A heated glue cartridge hangs in front of a robot's vertical slide. This part joins the slide's tool flange to the pieces that hold the cartridge. Datum: flange centre; x to the right, heights up.

- Flange, behind: M4 screws from the rear at ±11, ±10; two projecting 5 mm dowels at ±11, 0.
- For long needles the head must also mount 20 mm higher on the same flange.
- Holding ring, in front: M4 threads at x = -12 and 1, height 56; slip holes for 5 mm dowels at -12, 45.5 and 11, 56.
- Bridge for the pressure arm, in front: M4 screws at ±26.5, 101 and 13, 109.
- Connector block on the left edge, 32 mm out: M3 screws at heights 45 and 63.
- A cover stands 3 mm behind the rear face.
- Air pushes ring and bridge apart with 276 N, 42 mm in front of the front face.
- Needed: 200 a year.

The ring is pushed down and the bridge up, so the plate between them has to bend. I mill it from 8 mm 6061-T6. The force acts 46 mm from the plate's middle: 276 N x 46 mm = 12.7 N m. At the 40 mm wide window only 24 mm of width remains, which gives 50 MPa in bending and about 1 in tension, roughly a fifth of the yield stress.

The upper part is 64 mm wide with its top corners cut off; a 32 mm tail goes down to the flange. To mount the head higher, the tail has the flange's pattern twice, 20 mm apart. The two patterns share a row of threads, so three rows of M4 and two of dowel holes do it.

The ring's screws come from behind, where the cover leaves 3 mm, so their heads are sunk 4.4 mm. The ring's dowels are pressed in here; those of the flange slide.

The model, in build123d:

```python
"""Head bracket. Its tail has the flange's holes twice, a row apart: on the lower ones the head stands that much higher, for tall work or a long needle.
The flange's centre is at x = 0, z = 295 here, so heights are 295 more than in the brief; y runs to the rear, and the flange meets the rear face at y = 132."""

import math
from collections import namedtuple
from build123d import *

UP, DOWN, LEFT, RIGHT, FRONT, BACK = (Vector(v) for v in ((0, 0, 1), (0, 0, -1), (-1, 0, 0), (1, 0, 0), (0, -1, 0), (0, 1, 0)))
SIDES = (-1, 1)
PLATE = 8
THREAD = {3: (0.5, 2.5, 3.4, 6), 4: (0.7, 3.3, 4.5, 8), 5: (0.8, 4.2, 5.5, 9.5), 6: (1, 5, 6.6, 11), 8: (1.25, 6.8, 9, 14), 12: (1, 11, 12.5, 18)}
DOWEL = 5
TIGHT, SLIP = DOWEL - 0.02, DOWEL + 0.03
SLIDE_Z = (305, 474)
NECK_W, NECK_Z, NECK_HOLE_X, NECK_ROW = 32, (280, 310), 11, 20  # the tool flange
BRACKET_Y, BRACKET_HALF, BRACKET_TOP, BRACKET_CORNER, BRACKET_WINDOW = 124, 32, 411, 10, (40, 364, 390)
BRIDGE_SCREWS = [(-26.5, 396), (26.5, 396), (13, 404)]
RING_SCREWS = [(-12, 351), (1, 351)]
RING_DOWELS = [(-12, 340.5), (11, 351)]
JUNCTION_SCREW_Z = (340, 358)


def shape(points):
    """A face in XY from corners (x, y) or (x, y, radius)."""
    corners, stops = [Vector(*p[:2]) for p in points], []
    for k, p in enumerate(points):
        here = corners[k]
        a, b = (corners[k - 1] - here).normalized(), (corners[(k + 1) % len(points)] - here).normalized()
        if len(p) == 2 or not p[2]:
            stops.append([here])
            continue
        half = math.acos(a.dot(b)) / 2
        stops.append([here + a * p[2] / math.tan(half), here + (a + b).normalized() * (p[2] / math.sin(half) - p[2]), here + b * p[2] / math.tan(half)])
    edges = []
    for this, following in zip(stops, stops[1:] + stops[:1]):
        if len(this) == 3:
            edges.append(Edge.make_three_point_arc(*this))
        if (this[-1] - following[0]).length > 1e-6:
            edges.append(Edge.make_line(this[-1], following[0]))
    return Face(Wire(edges))


def rect(x0, x1, y0, y1, r=0):
    return shape([(x0, y0, r), (x1, y0, r), (x1, y1, r), (x0, y1, r)])


def symmetric(half):
    """Corners of the right half, followed by their mirror images."""
    return half + [(-p[0], *p[1:]) for p in reversed(half)]


def pad(faces, low, high, plane=Plane.XY, mode=Mode.ADD):
    """Extrudes sketches between two heights over a plane."""
    faces = faces if isinstance(faces, list) else [faces]
    extrude([plane.offset(low) * f for f in faces], high - low, dir=plane.z_dir, mode=mode)


def pad_y(faces, y0, y1, mode=Mode.ADD):
    """Sketches in (x, z), from y0 to y1."""
    pad(faces, -y1, -y0, Plane.XZ, mode)


def cut_y(faces, y0, y1):
    pad_y(faces, y0, y1, Mode.SUBTRACT)


Bore = namedtuple("Bore", "at way d depth through thread thread_depth counterbore countersink reamed")
BORES = []  # a list of the holes drilled; nothing in this model reads it


def drill(points, way, d, depth, through=True, thread=0, thread_depth=0, counterbore=None, countersink=0, reamed=False):
    """Holes that enter at the points from the given way; a blind one ends in the drill's point."""
    profile = [(thread, 0), (thread, -thread_depth)] if thread else []
    if counterbore:
        profile = [(counterbore[0], 0), (counterbore[0], -counterbore[1])]
    if countersink:
        profile = [(countersink, 0), (thread or d, ((thread or d) - countersink) / 2)] + profile[1:]
    if not thread or thread_depth < depth:
        top = profile[-1][1] if profile else 0
        profile += [(d, top)] * (not profile or profile[-1][0] != d) + [(d, -depth)]
    profile = [(0, 0), *profile, (0, -depth - (0 if through else 0.3 * d))]
    tool = Solid.revolve(Plane.XZ * shape([(p[0] / 2, p[1]) for p in profile]), 360, Axis.Z)
    add([seat(p, way) * tool for p in points], mode=Mode.SUBTRACT)
    BORES.extend(Bore(Vector(p), way, d, depth, through, thread, thread_depth, counterbore, countersink, reamed) for p in points)


def tap(points, way, m, depth, through=False):
    drill(points, way, THREAD[m][1], depth if through else depth + 2.5 * THREAD[m][0], through, m, depth)


def counterbore(points, way, m, depth, sunk):
    drill(points, way, THREAD[m][2], depth, counterbore=(THREAD[m][3], sunk))


def ream(points, way, d, depth, through=True):
    drill(points, way, d, depth, through, countersink=d + 0.8, reamed=True)


def seat(point, way):
    return Plane(point, z_dir=way).location


def at_y(points, y):
    return [Vector(x, y, z) for x, z in points]


def at_x(points, x):
    return [Vector(x, y, z) for y, z in points]


def moved(points, dx, dy=0):
    return [(x + dx, y + dy) for x, y in points]


def pair(centre, pitch):
    return [(centre[0] + s * pitch / 2, centre[1]) for s in SIDES]


NECK_DOWELS = pair((0, sum(NECK_Z) / 2), 2 * NECK_HOLE_X)
NECK_SCREWS = moved(NECK_DOWELS, 0, -NECK_ROW / 2) + moved(NECK_DOWELS, 0, NECK_ROW / 2)


def gable(low):
    return shape(symmetric([(BRACKET_HALF, low), (BRACKET_HALF, BRACKET_TOP - BRACKET_CORNER), (BRACKET_HALF - BRACKET_CORNER, BRACKET_TOP)]))


back, (w, low, high), half, foot = BRACKET_Y + PLATE, BRACKET_WINDOW, NECK_W / 2, NECK_Z[0] - NECK_ROW
with BuildPart() as part:
    pad_y(gable(SLIDE_Z[0]), BRACKET_Y, back)
    pad_y(shape(symmetric([(half, foot, 2), (half, SLIDE_Z[0], 3.5), (half + 4, SLIDE_Z[0]), (half + 4, SLIDE_Z[0] + 1)])), BRACKET_Y, back)
    cut_y(rect(-w / 2, w / 2, low, high, 3.5), BRACKET_Y, back)
    tap(at_y(NECK_SCREWS + moved(NECK_SCREWS[:2], 0, -NECK_ROW), back), BACK, 4, PLATE, True)
    ream(at_y(NECK_DOWELS + moved(NECK_DOWELS, 0, -NECK_ROW), back), BACK, SLIP, PLATE)
    counterbore(at_y(RING_SCREWS, back), BACK, 4, PLATE, 4.4)
    ream(at_y(RING_DOWELS, back), BACK, TIGHT, PLATE)
    tap(at_y(BRIDGE_SCREWS, BRACKET_Y), FRONT, 4, PLATE, True)
    tap(at_x([(BRACKET_Y + PLATE / 2, z) for z in JUNCTION_SCREW_Z], -BRACKET_HALF), LEFT, 3, 7)

result = part.part
```
